A toy spaceship's cockpit glows, and this clear yellow cover must show it, open 75 degrees and stay put. Datum: centre line, tail, belly; y aft, z up, in mm.

It lies on a plane through y −32, z 23, rising 0.09 per mm aft. Half width there: 5.5 at y −82, 14.9 at −54, 17.1 at −35. Behind it a collar slants from y −32, z 23 to y −28, z 30.3. Over the middle 10.6 mm the collar's lip is square at y −28.1, with its underside at z 28.6; its lower edge is the opening stop.

The hinge axis is at y −20, z 27, under the roof. Seats for 3 mm pins span x 2.35 to 3.65 on each side. Sprung cheeks at x 5.4 push the pins' ends up and must be able to spread. At the nose, a fixed edge at y −77.6, z 9.2 takes a catch through a hatch 6 wide.

Pushed with 8 N at the nose when open, it should pop off unbroken. We need 50,000 a year.

PC is clear and bends further than most clear plastics before it cracks, which the catch and the hinge both need. The cover is injection moulded in a polished tool, with a side core for the catch.

The hinge lies behind the lip, so a swan neck reaches round it. The lip's top corner is 8.75 mm from the axis; the neck's inside radius is 8.9 mm. The neck is 3.4 mm thick and 10 mm wide, and narrows to 4.3 mm between the seats. At 8 N it carries 8 × 60 / 19 mm³ = 25 MPa, against about 60 at yield. Two ribs lead that load into the roof.

The pins' ends are coned over 1 mm, so the cheeks can lift them and can also be spread by them.

The catch arm is 1.2 mm thick and about 9.5 mm long. Its bite is 0.6 mm when shut, but the bead swings forward as it rises, and must bend 0.85 mm to pass the edge. That strains the arm by 1.5 × 1.2 × 0.85 / 9.5² = 1.7 per cent; PC bears about 2.4 in repeated use. The wall is 1.7 mm at the frame bars and 1.4 mm in the panes.

The model, in build123d:

```python
"""Canopy."""

import functools
import math
from build123d import *

WALL = 1.7
DRAFT = 1
PLAY = 0.1  # small clearances and overcuts
SILL_Y, SILL_Z, SILL_RISE = -32, 23, 0.09


def sill(y):
    """Height of the sloping sill on which the canopy lies."""
    return SILL_Z + SILL_RISE * (y - SILL_Y)


FLANK = 18.2  # half width of the hull between the wings
TOP = 30.3
TOP_HALF = 5.4
COLLAR_Y = -28  # the collar's front edge, at the top
CANOPY = [(-82, 5.5, 4.2, 20), (-75, 8.3, 4.9, 22.5), (-65, 11.7, 5.2, 25.5), (-54, 14.9, 5.3, 28.2),
          (-43, 16.6, 5.4, 29.9), (-35, 17.1, 5.4, 30.4), (-27, 17.2, 5.4, 30.4)]
CANOPY_LAND, CANOPY_CROWN, CANOPY_GAP = 0.9, 0.05, 0.25
FRAME_H, FRAME_W, FRAME_RIM, FRAME_REAR, FRAME_FRONT = 0.3, 0.9, 1.3, 2.4, 4.5
HATCH_Y = -74.6
PIN_D, PIN_HALF, PIN_CONE, OPEN = 3, 5.2, 1, 75
HINGE_Y, HINGE_Z = -20, TOP - WALL - PIN_D / 2 - PLAY
NECK_W, NECK_IN, NECK_OUT, NECK_FILLET = 10, 8.9, 12.3, 0.8
KNUCKLE_W, KNUCKLE_FLARE, LEG_TAPER = 4.3, (-2.4, -4.5), 14
NECK_RIB_T, NECK_RIB_Z, NECK_RIB_Y, NECK_RIB_FILLET = 1.5, 25.4, -52, 1.2
STOP_Y = COLLAR_Y - PLAY  # the collar's lip, on which the neck stops
CATCH_W, CATCH_T, CATCH_Y, CATCH_BEAD, CATCH_RAMP, CATCH_PRELOAD = 4.6, 1.2, -77.5, 0.5, 40, 0.1
CATCH_ROOT = sill(CANOPY[0][0])
KEEPER_Z = 9.2


def both(half):
    """A whole outline from its +x half."""
    return [*half, *[(-x, y) for x, y in reversed(half)]]


def flipped(points):
    return [(-x, y) for x, y in reversed(points)]


def box(x0, x1, y0, y1):
    return [(x0, y0), (x1, y0), (x1, y1), (x0, y1)]


def across(y):
    """The plane across the craft at y, with x and z as its axes."""
    return Plane.XZ.offset(-y)


def sill_plane(up=0.0):
    return Plane((0, SILL_Y, SILL_Z + up), x_dir=(1, 0, 0), z_dir=(0, -SILL_RISE, 1))


def grown(points, by):
    """A polygon with every side moved out by the same amount."""
    turn = math.copysign(1, sum(a[0] * b[1] - b[0] * a[1] for a, b in zip(points, points[1:] + points[:1])))
    moved = []
    for before, at, after in zip(points[-1:] + points[:-1], points, points[1:] + points[:1]):
        n, m = (Vector(b[1] - a[1], a[0] - b[0]).normalized() * turn for a, b in ((before, at), (at, after)))
        shift = (n + m) * (by / (1 + n.dot(m)))
        moved.append((at[0] + shift.X, at[1] + shift.Y))
    return moved


def polar(r, angle):
    return r * math.cos(math.radians(angle)), r * math.sin(math.radians(angle))


def tan(angle):
    return math.tan(math.radians(angle))


def outline(points, radius=0.0):
    with BuildSketch() as sketch:
        with BuildLine():
            Polyline(*points, close=True)
        make_face()
        if radius:
            fillet(sketch.vertices(), radius)
    return sketch.sketch


def pad(points, z0, z1, draft=0.0, radius=0.0):
    """An outline drawn from z0 to z1, narrowing by the draft."""
    with BuildPart() as solid:
        if draft:
            lean = abs(z1 - z0) * math.tan(math.radians(draft))
            loft([Pos(Z=z0) * outline(points, radius), Pos(Z=z1) * outline(grown(points, -lean), radius)], ruled=True)
        else:
            extrude(Pos(Z=z0) * outline(points, radius), z1 - z0, dir=(0, 0, 1))
    return solid.part


def rib(points, tip, root):
    """A rib with that outline at its tip, drafted toward its root."""
    return pad(points, tip, root, -DRAFT * 0.6)


def bar(points, x0, x1):
    """A (y, z) profile drawn along x."""
    with BuildPart() as solid:
        extrude(Plane.YZ.offset(x0) * outline(points), x1 - x0, dir=(1, 0, 0))
    return solid.part


def pair(solid):
    """A feature and its mirror image on the other side of the craft."""
    return [solid, solid.mirror(Plane.YZ)]


def collar_plane(gap=0.0):
    return Plane((0, SILL_Y - gap, SILL_Z), x_dir=(1, 0, 0), z_dir=(0, SILL_Z - TOP, COLLAR_Y - SILL_Y))


def rim_plan(inset, front, rear):
    """The canopy's outline in plan, moved in, between two stations."""
    with BuildSketch() as sketch:
        with BuildLine():
            rim = Spline(*[(half - inset, y) for y, half, *_ in CANOPY])
            Polyline(rim @ 1, (0, CANOPY[-1][0]), (0, CANOPY[0][0]), rim @ 0)
        make_face()
        mirror(about=Plane.YZ)
        add(outline(box(-30, 30, front, rear)), mode=Mode.INTERSECT)
    return sketch.sketch


def canopy_section(row, inset):
    y, rim, crease, top = row
    land = (rim - inset * 0.95, sill(y) + CANOPY_LAND - inset * 0.6)
    peak = (crease - inset * 0.25, top - inset)
    run, rise = land[0] - peak[0], peak[1] - land[1]
    with BuildSketch() as sketch:
        with BuildLine():
            Polyline((0, sill(y) - 1), (land[0] + 0.08, sill(y) - 1), land)
            ThreePointArc(land, ((land[0] + peak[0]) / 2 + CANOPY_CROWN * rise, (land[1] + peak[1]) / 2 + CANOPY_CROWN * run), peak)
            Polyline(peak, (0, peak[1]), (0, sill(y) - 1))
        make_face()
        mirror(about=Plane.YZ)
    return across(y) * sketch.sketch


@functools.cache
def canopy_form(inset):
    with BuildPart() as form:
        loft([canopy_section(row, inset) for row in CANOPY])
        if inset > FRAME_H:
            split(bisect_by=across(CANOPY[0][0] + inset * 1.5), keep=Keep.BOTTOM)
    return form.part


def neck_width():
    """The neck in plan: broad at the canopy, and narrow where it passes between the pins' seats."""
    half = [(NECK_W / 2, NECK_RIB_Y - 2), (NECK_W / 2, HINGE_Y + KNUCKLE_FLARE[1]), (KNUCKLE_W / 2, HINGE_Y + KNUCKLE_FLARE[0]), (KNUCKLE_W / 2, HINGE_Y + PIN_D)]
    return pad(both(half), TOP + 0.5, HINGE_Z - NECK_OUT - 1, DRAFT * 0.6)


def swan_neck():
    """The arm from the canopy's rear edge round the collar's lip to the pins. Fully open, its leg lies against the lip."""
    def on_leg(along, up):
        return tuple(Vector(-along, up).rotate(Axis.Z, OPEN))[:2]

    r = PIN_D / 2
    leg = outline([on_leg(0, r), on_leg(NECK_OUT, r + PLAY * NECK_OUT / (HINGE_Y - STOP_Y)), on_leg(NECK_OUT, -r - NECK_OUT * tan(LEG_TAPER)), on_leg(0, -r)])
    with BuildPart() as neck:
        with BuildSketch(Plane.YZ.shift_origin((0, HINGE_Y, HINGE_Z))) as profile:
            Circle(NECK_OUT)
            add(outline([(0, 0), (-2 * NECK_OUT, 0), on_leg(2 * NECK_OUT, 0)]), mode=Mode.INTERSECT)
            Circle(NECK_IN, mode=Mode.SUBTRACT)
            add(leg & Circle(NECK_OUT, mode=Mode.PRIVATE))
            Circle(r)
            add(outline(box(-NECK_OUT, -NECK_IN, 0, TOP - HINGE_Z - 0.7)))
            fillet(profile.vertices().sort_by_distance((*on_leg(NECK_IN, r), 0))[0], NECK_FILLET)
        extrude(amount=NECK_W, both=True)
        # Two ribs under the frame bars lead its load into the roof.
        corner, foot = (HINGE_Y - NECK_OUT + 0.05, NECK_RIB_Z), polar(NECK_OUT - PLAY, 199)
        with BuildSketch(Plane.YZ, mode=Mode.PRIVATE) as web:
            add(outline([corner, (HINGE_Y + foot[0], HINGE_Z + foot[1]), (corner[0] + 1, NECK_RIB_Z), (corner[0] + 1, TOP - 0.9), (CANOPY[4][0], CANOPY[4][3] - 0.9),
                         (NECK_RIB_Y, CANOPY[3][3] - 0.6), (NECK_RIB_Y, CANOPY[3][3] - WALL + 0.4)]))
            fillet(web.vertices().sort_by_distance((*corner, 0))[0], NECK_RIB_FILLET)
        add(pair(extrude(web.sketch, NECK_W, dir=(1, 0, 0), mode=Mode.PRIVATE) & rib(box(NECK_W / 2 - NECK_RIB_T, NECK_W, NECK_RIB_Y - 1, HINGE_Y), SILL_Z, TOP)))
        add(neck_width(), mode=Mode.INTERSECT)
        with BuildSketch(Plane.XZ.shift_origin((0, 0, HINGE_Z)).offset(-HINGE_Y)):
            add(outline(both([(PIN_HALF, 0), (PIN_HALF, r - PIN_CONE), (PIN_HALF - PIN_CONE, r)])))
        revolve(axis=Axis((0, HINGE_Y, HINGE_Z), (1, 0, 0)))
    return neck.part


def catch_arm():
    """The arm under the canopy's nose. The back ramp of its bead bears on the keeper's edge and draws the canopy down."""
    start = KEEPER_Z + (PLAY + CATCH_PRELOAD) / tan(CATCH_RAMP)
    crest = start - (CATCH_BEAD + PLAY + CATCH_PRELOAD) / tan(CATCH_RAMP)
    bead, back, tip, roof = CATCH_Y - CATCH_BEAD - PLAY - CATCH_PRELOAD, CATCH_Y + CATCH_T, crest - 1.5, sill(CATCH_Y) + 1.6
    side = [(CANOPY[0][0] + 0.2, CATCH_ROOT + 1), (CANOPY[0][0] + 0.2, CATCH_ROOT), (CATCH_Y - 0.4, CATCH_ROOT), (CATCH_Y - PLAY, CATCH_ROOT - 0.3), (CATCH_Y, start),
            (bead, crest), (bead, crest - 0.2), (CATCH_Y + 0.3, tip), (back - 0.1, tip), (back + 0.05, roof)]
    return bar(side, -CATCH_W, CATCH_W) & rib(box(-CATCH_W / 2, CATCH_W / 2, CANOPY[0][0], HATCH_Y), tip - 1, roof)


@functools.cache
def make_canopy():
    front = CANOPY[0][0]
    with BuildPart() as canopy:
        add(canopy_form(0))
        with BuildPart(mode=Mode.PRIVATE) as panes:  # the glazing lies lower than its frame
            with BuildSketch(Plane.XY.offset(sill(front))):
                add(rim_plan(FRAME_RIM, front + FRAME_FRONT, COLLAR_Y))
                creases = [(CANOPY[1][2], front), (TOP_HALF + 0.1, COLLAR_Y)]
                frame_bar = [*[(x + FRAME_W / 2, y) for x, y in creases], *[(x - FRAME_W / 2, y) for x, y in reversed(creases)]]
                add([outline(frame_bar), outline(flipped(frame_bar))], mode=Mode.SUBTRACT)
                add(outline(both([(FLANK, 0), (FLANK, SILL_Y - FRAME_REAR), (TOP_HALF, COLLAR_Y - FRAME_REAR)])), mode=Mode.SUBTRACT)
            extrude(amount=TOP)
            add(canopy_form(FRAME_H), mode=Mode.SUBTRACT)
        add(panes.part, mode=Mode.SUBTRACT)
        add(canopy_form(WALL), mode=Mode.SUBTRACT)
        add(pad(both([(CANOPY[0][1] - 0.3, front + 0.02), (30, front + 30), (30, 0)]), sill(front) - 1, TOP + 1, 3, 2.5), mode=Mode.INTERSECT)
        split(bisect_by=sill_plane(), keep=Keep.TOP)
        split(bisect_by=collar_plane(CANOPY_GAP), keep=Keep.TOP)
        add(pad(box(-NECK_W, NECK_W, HINGE_Y - NECK_IN, HINGE_Y), HINGE_Z, TOP + 1) & neck_width(), mode=Mode.SUBTRACT)  # notch that lets the mould reach into the neck
        add([swan_neck(), catch_arm()])
    return canopy.part


result = make_canopy()
```
